A sloping bonnet closes the front of a wheeled machine. It needs a side panel on the right and on the left, 240 a year. Behind and below the panels, an axle carrier slides sideways right under their edges.

Datum: x forward from the bonnet's rear seam, z up from the ground.

- The bonnet's top sheet starts at z 474, falls at 20.5°, and turns through a 130 mm radius into an upright nose at x 298 that ends at z 247.
- The bonnet narrows toward the nose: seen from above, each panel stands at 3.6° to the x axis.
- A tapped M5 tab lies behind x 14, z 452.
- A light mudguard bolts on with M5 screws at x 27 and 82, z 362.
- The carrier's top is at z 306. Between x 118 and 166 it rises to z 364, with flanks that reach x 107 and 177 at z 306. From x 264 it slopes down to z 244 at x 295, where a cross plate with its top at z 244 follows.
- Rain, mud and stones.

The top edge is given by the bonnet sheet, so the design work is in the lower edge. The carrier passes sideways under the panel, and whatever hangs below its outline would be hit.

I cut an arch over the carrier's hump. Its crown is at z 369, 5 mm above the hump, and its sides splay outward with the flanks. Behind the arch the edge runs level at z 350, low enough to leave metal under the mudguard's screws. Ahead of it the edge drops with the carrier's slope and ends in a narrow strip down the nose to z 253, 9 mm above the cross plate. The bonnet sheet runs on to z 247. If the strip went down as far, its rear corner would clear the carrier's slope by only 0.4 mm, which is less than a welded sheet bonnet can be trusted to hold. At z 253 it clears the slope by 3 mm.

The panel carries only a mudguard, so 2 mm S235 is enough, and it welds readily to the bonnet sheet. It has three 5.5 mm holes, one for the tab and two for the mudguard. The blank is flat and has no handed features, so one laser program serves both sides and one panel is simply turned over.

The part in CadQuery (millimetres):

```python
"""Bonnet cheek, drawn flat. x runs along the panel from the seam, y up from the ground; the arch clears the sliding axle carrier.

SHIFT_X, DECK_BEND_X, SEAM_X and NOSE_X are measured from the front axle, which is 162 ahead of the seam.
"""

import math
import cadquery as cq

SHIFT_X = -20
SHIFT_Z = 340
SHEET = 3
DECK_Z = 554
DECK_BEND_X = -372
SLOPE = 20.5
SEAM_X = -162
SEAM_SCREW_X = 14
SEAM_SCREW_Z = 452
BONNET_T, BONNET_YAW, NOSE_X, NOSE_R, NOSE_LOW = 2, 3.6, 136, 130, 247
CHEEK_LOW = 253  # the cheek ends above the bonnet sheet's edge, 3 mm clear of the carrier's slope
MUDGUARD_SCREW_X, MUDGUARD_SCREW_Z = (27, 82), 362
CLEAR = {3: 3.4, 4: 4.5, 5: 5.5, 6: 6.6, 8: 9, 10: 11, 12: 12.5, 16: 16.5}


def cos(a):
    return math.cos(math.radians(a))


def tan(a):
    return math.tan(math.radians(a))


def slope_z(x, under=0):
    """Height of the slope that the bonnet shares with the deck behind its seam, or of a face that far under it. x runs from the front axle."""
    return DECK_Z - (x - DECK_BEND_X) * tan(SLOPE) - under / cos(SLOPE)


BONNET_LINE = [(SEAM_X + 0.5, slope_z(SEAM_X + 0.5, SHEET - BONNET_T)), (NOSE_X, slope_z(NOSE_X, SHEET - BONNET_T), NOSE_R), (NOSE_X, NOSE_LOW)]

top = [((p[0] - SEAM_X) / cos(BONNET_YAW), *p[1:]) for p in BONNET_LINE]
arch, nose = SHIFT_X - SEAM_X, top[2][0]

# corners (x, y) or (x, y, radius)
corners = [
    *top[:2],
    (nose, CHEEK_LOW),
    (nose - 4, CHEEK_LOW),
    (nose - 4, 272),
    (nose - 28, 318, 20),
    (arch + 50, 335, 10),
    (arch + 30, SHIFT_Z + 29, 8),
    (arch - 30, SHIFT_Z + 29, 8),
    (arch - 42, 350, 8),
    (top[0][0], 350),
]

cheek = cq.Workplane("XY").polyline([p[:2] for p in corners]).close().extrude(BONNET_T)
for x, y, radius in [p for p in corners if len(p) > 2]:
    cheek = cheek.edges("|Z").edges(cq.selectors.NearestToPointSelector((x, y, BONNET_T / 2))).fillet(radius)

screws = (
    cq.Workplane("XY")
    .pushPoints([(SEAM_SCREW_X, SEAM_SCREW_Z), *[(x, MUDGUARD_SCREW_Z) for x in MUDGUARD_SCREW_X]])
    .circle(CLEAR[5] / 2)
    .extrude(BONNET_T)
)

result = cheek.cut(screws)
```
